A toy beetle backs off when something touches its left feeler. The feeler is one pole of a switch: moved lightly, it must meet an electrode.

Datum: the electrode's axis, at the rear end of the feeler's seat; mm ahead, outboard and up. The axis dips 9° toward the front.

- Electrode: 1.1 across, straight, to 6.9 ahead.
- Insulating sleeve on it: 2.05 across, soft, from 0.9 behind to 1.7 ahead. It may carry the feeler.
- Circuit board: 1 thick, underside 2.1 up, with a 0.55 hole 1.15 inboard of the axis and 0.4 ahead for soldering.
- Must sense obstacles at least 15 ahead and 18 outboard; no further than 25 ahead.
- Contact at 0.05 N or less near the tip, from any side, and open again when released.
- No exposed point at the free end: children handle it.
- Quantity: 300,000 a year.

A contact that works from any side suggests a ring round the electrode, and a coil is a ring that can also bend. So leg, coil and whisker are one length of 0.3 mm spring steel wire, formed in one go and nickel plated for soldering.

The coil has 19 turns at a pitch of 0.35 mm, nearly closed. Its 2.0 mm bore grips the sleeve and leaves 0.45 mm round the electrode. About 14 turns are free ahead of the sleeve. A touch of 0.01 N at 20 mm is 0.2 N·mm and bends them by 0.2 × π × 1.15 × 14 × 2.3/80 = 0.3 rad. Over 5 mm that is roughly 0.7 mm of movement, enough to close the gap at a fifth of the force allowed.

The whisker leaves the coil outboard, turns forward at a tight knee, and then sweeps outward in a 16 mm bow. It reaches some 17 mm ahead and, with its loop, nearly 22 outboard. A full loop of 0.9 mm radius turns its end in. The leg at the rear rises 3.9 mm, through the board.

CAD program (CadQuery, mm):

```python
"""Left feeler."""

import math

import cadquery as cq

FEELER_WIRE, COIL_R, COIL_PITCH, COIL_TURNS = 0.3, 1.15, 0.35, 19.25
FEELER_LEG = 3.9  # up into the board
WHISKER_STUB, WHISKER_ROLL, LOOP_R = 1.1, 104, 0.9
WHISKER_KNEE, WHISKER_BOW = (72, 0.5), (87, 16)  # angle, radius


def wire_path(start, moves):
    """The centre line that a wire former makes from FEED, TURN and BEND (angle, radius, pitch) moves.

    The wire heads along z of its own frame and bends toward x.
    """
    at, edges = cq.Location(start), []
    for word, size, *more in moves:
        if word == "TURN":
            at = at * cq.Location((0, 0, 0), (0, 0, 1), size)
        elif word == "FEED":
            end = at * cq.Location((0, 0, size))
            edges.append(cq.Edge.makeLine(at.toTuple()[0], end.toTuple()[0]))
            at = end
        else:
            radius, pitch = (*more, 0)[:2]
            half_way, end = (
                at
                * cq.Location((radius, pitch * angle / 360, 0))
                * cq.Location((0, 0, 0), (0, 1, 0), angle)
                * cq.Location((-radius, 0, 0))
                for angle in (size / 2, size)
            )
            if pitch:
                axis = (0, 1 if pitch > 0 else -1, 0)
                frame = at * cq.Location(cq.Plane((radius, 0, 0), (-1, 0, 0), axis))
                for k in range(math.ceil(size / 360)):
                    rise = abs(pitch) * min(size / 360 - k, 1)
                    turn = cq.Wire.makeHelix(abs(pitch), rise, radius, lefthand=pitch < 0)
                    edges += turn.moved(frame * cq.Location((0, 0, k * abs(pitch)))).Edges()
            else:
                edges.append(cq.Edge.makeThreePointArc(*(p.toTuple()[0] for p in (at, half_way, end))))
            at = end
    return cq.Wire.assembleEdges(edges)


# Leg, coil and whisker; the coil runs along -x from the origin
start = cq.Plane(origin=(0, COIL_R, FEELER_LEG), xDir=(0, -1, 0), normal=(0, 0, -1))
coil = ("BEND", 360 * COIL_TURNS, COIL_R, COIL_PITCH)
whisker = [("FEED", WHISKER_STUB), ("TURN", WHISKER_ROLL), ("BEND", *WHISKER_KNEE), ("TURN", 180), ("BEND", *WHISKER_BOW)]
loop = ("BEND", 360, LOOP_R, -COIL_PITCH)
path = wire_path(start, [("FEED", FEELER_LEG), coil, *whisker, loop])

result = cq.Workplane(start).circle(FEELER_WIRE / 2).sweep(path, transition="transformed")
```
